Seven of these carry the friction linings in an oil-cooled clutch, so 2,800 are needed a year. Each has a sintered bronze lining on both faces, 160 to 186 mm in diameter, and passes up to 108 Nm to a toothed hub on the same axis. The hub has 77 stub involute teeth, module 2, pressure angle 20°, with 157 mm tips and 149 mm roots. The part must slide freely along them as the clutch opens and closes. For service it comes off over an armature 150 mm across. A drive cup with a 190 mm bore turns around it.

I cut the core by laser from 1 mm C45 strip, which spares a blanking die. Nickel plating lets the bronze sinter on to it.

The 108 Nm make 1,403 N at the 154 mm pitch circle. The teeth overlap by 3 mm, so 77 of them offer 231 mm² and see 6.1 MPa, or 24 MPa if only a quarter bear. One millimetre is enough.

The bore is 151 mm, which clears the armature by 0.5 mm all round. The tooth spaces reach 158 mm, 0.5 mm beyond the hub's tips and 1 mm short of the lining. They are 0.3 mm wider than the hub's teeth, so a laser-cut edge still slides. The outside matches the lining at 186 mm.

CAD program (FreeCAD, mm):

```python
"""Inner plate."""

from math import acos, cos, degrees, radians, sin, tan

import FreeCAD as App
import Part
from FreeCAD import Vector

PACK_D = 186
CORE_T = 1
MODULE, TEETH, PRESSURE_ANGLE = 2, 77, 20  # these let the plate pass over the armature
BACKLASH = 0.3
TIP_PLAY = 0.5
TIP_D = MODULE * (TEETH + 1.5)
CORE_BORE = MODULE * (TEETH - 1.5)


def polar(radius, angle):
    return Vector(radius * cos(radians(angle)), radius * sin(radians(angle)), 0)


def toothed_disc(root_d, tip_d, backlash=0):
    """The outline of the spline, each tooth widened by backlash."""
    pitch_d, pressure = MODULE * TEETH, radians(PRESSURE_ANGLE)

    def half_tooth(d):
        roll = acos(pitch_d * cos(pressure) / d)
        return 90 / TEETH + degrees(backlash / pitch_d + tan(pressure) - pressure - tan(roll) + roll)

    def flank(tooth, side):
        return [polar(d / 2, tooth * 360 / TEETH + side * half_tooth(d)) for d in (root_d, pitch_d, tip_d)]

    edges = []
    for tooth in range(TEETH):
        rising, falling = flank(tooth, -1), flank(tooth, 1)
        tip = polar(tip_d / 2, tooth * 360 / TEETH)
        edges += [
            Part.Arc(*rising).toShape(),
            Part.Arc(rising[-1], tip, falling[-1]).toShape(),
            Part.Arc(*reversed(falling)).toShape(),
            Part.LineSegment(falling[0], flank(tooth + 1, -1)[0]).toShape(),
        ]
    return Part.Face(Part.Wire(edges))


plate = Part.makeCylinder(PACK_D / 2, CORE_T)
core = toothed_disc(CORE_BORE, TIP_D + 2 * TIP_PLAY, BACKLASH).extrude(Vector(0, 0, CORE_T))

result = plate.cut(core)
Part.show(result)
```
